A small motor's turns are counted by a slotted light barrier at its tail. Design the disc that interrupts the beam.

- Shaft: 2 mm, knurled, standing 8.2 mm out of the motor's end. A bearing boss 6.4 mm across takes up the first 1.5 mm.
- Light barrier: gap 3 mm, centred 6.2 mm from the motor's end. Its arms start 7 mm from the shaft's axis, and the gap's floor is at 11.1 mm.
- At least six pulses per turn, with light and dark about equal.
- Speed: 7,500 rpm, both ways, with sudden reversals.
- It must not slip, and is pushed on from the end.
- 200,000 a year.

The count needs clean edges and a firm seat on the shaft, at the lowest cost. One acetal moulding gives both. The acetal must be coloured with carbon black, since natural acetal lets part of the barrier's infrared light through.

The disc is 19 mm across, so its rim enters the barrier by 2.5 mm and stays 1.6 mm off the gap's floor. It is 1.2 mm thick, which leaves 0.9 mm on each side in the gap. Eight slots of 22 degrees, open at the rim, alternate with teeth of 23 degrees. They give eight pulses per turn, or 1,000 a second at full speed. The slots reach inward to about 6 mm from the axis, past the ends of the barrier's arms, so the beam always sees a full slot.

A hub 5.4 mm across points toward the motor and makes the bore 4 mm long. The bore is 1.94 mm wide and grips the knurled shaft. The hub ends 1.3 mm short of the motor's boss, so it can't rub.

CAD program (build123d, mm):

```python
"""Encoder disc. z = 0 is the middle of its thickness, 6.2 mm from the motor's end; +z points toward the motor."""

from math import atan2, cos, radians, sin, tan
from build123d import *

DRAFT = 1
PRESS = 0.06
CUT = Mode.SUBTRACT


def polar(r, angle, about=(0, 0)):
    return about[0] + r * cos(radians(angle)), about[1] + r * sin(radians(angle))


def lean(height, angle=DRAFT):
    return height * tan(radians(angle))


def outline(corners, grow=0, least=0.6):
    """A sketch from corners (x, y) or (x, y, radius), counter-clockwise, grown outward."""
    given, points, radii = [Vector(c[:2]) for c in corners], [], []
    for k, corner in enumerate(corners):
        a, b = (given[k] - given[k - 1]).normalized(), (given[(k + 1) % len(given)] - given[k]).normalized()
        turn = atan2(a.cross(b).Z, a.dot(b))
        points.append(given[k] + Vector(a.Y + b.Y, -a.X - b.X).normalized() * (grow / cos(turn / 2)))
        radius = corner[2] if len(corner) > 2 else 0
        radii.append(max(radius + (grow if turn > 0 else -grow), least) if radius and grow else radius)
    with BuildSketch() as s:
        Polygon(*points, align=None)
        for point, radius in zip(points, radii):
            if radius:
                fillet(s.vertices().sort_by_distance(point)[0], radius)
    return s.sketch


def discs(d, *at, bore=0):
    with BuildSketch() as s:
        with Locations(*(at or [(0, 0)])):
            Circle(d / 2)
            if bore:
                Circle(bore / 2, mode=CUT)
    return s.sketch


def prisms(sketches, z0, z1, draft=DRAFT):
    """Extrusions from z0 to z1 whose sides lean in by the draft."""
    out = []
    for sketch in sketches if isinstance(sketches, list) else [sketches]:
        for face in sketch.faces():
            solid = Solid.extrude(Pos(0, 0, z0) * face, (0, 0, z1 - z0))
            walls = [f for f in solid.faces() if abs(f.normal_at().Z) < 0.01]
            out.append(solid.draft(walls, Plane((0, 0, z0), z_dir=(0, 0, z1 - z0)), draft) if draft else solid)
    return out


def pad(sketches, z0, z1, draft=DRAFT, mode=Mode.ADD):
    add(prisms(sketches, z0, z1, draft), mode=mode)


def pocket(sketches, z0, z1, draft=DRAFT):
    pad(sketches, z0, z1, draft, CUT)


def spun(profile, arc=360, at=0):
    """A profile of (r, z) corners revolved about z, through an arc that is centred on an angle."""
    face = (outline(profile) if isinstance(profile, list) else profile).face()
    return Rot(0, 0, at - arc / 2 if arc < 360 else at) * Solid.revolve(Plane.XZ * face, arc, Axis.Z)


def cored(points, d, mouth, end, seat=3):
    """Screw and pin holes with a lead-in at the mouth, and draft as far as the straight seat at their end."""
    way, taper = 1 if end > mouth else -1, abs(end - mouth) - seat
    r = d / 2 + (lean(taper, 0.6) if taper > 1 else 0)
    drafted = [(d / 2, end - way * seat)] if taper > 1 else []
    hole = spun([(0, mouth), (r + 0.35, mouth), (r, mouth + way * 0.5), *drafted, (d / 2, end), (0, end)])
    return [Pos(p) * hole for p in points]


def pilots(points, d, mouth, end, seat=3):
    add(cored(points, d, mouth, end, seat), mode=CUT)


with BuildPart() as p:
    pad(discs(19), -0.6, 0.6, 0)
    pocket([Rot(0, 0, 45 * k) * outline([polar(6, -11), polar(11, -11), polar(11, 11), polar(6, 11)]) for k in range(8)], -0.6, 0.6, 0)
    pad(discs(5.4), 0.6, 3.4)
    pilots([(0, 0)], 2 - PRESS, 3.4, -0.6)

result = p.part
```
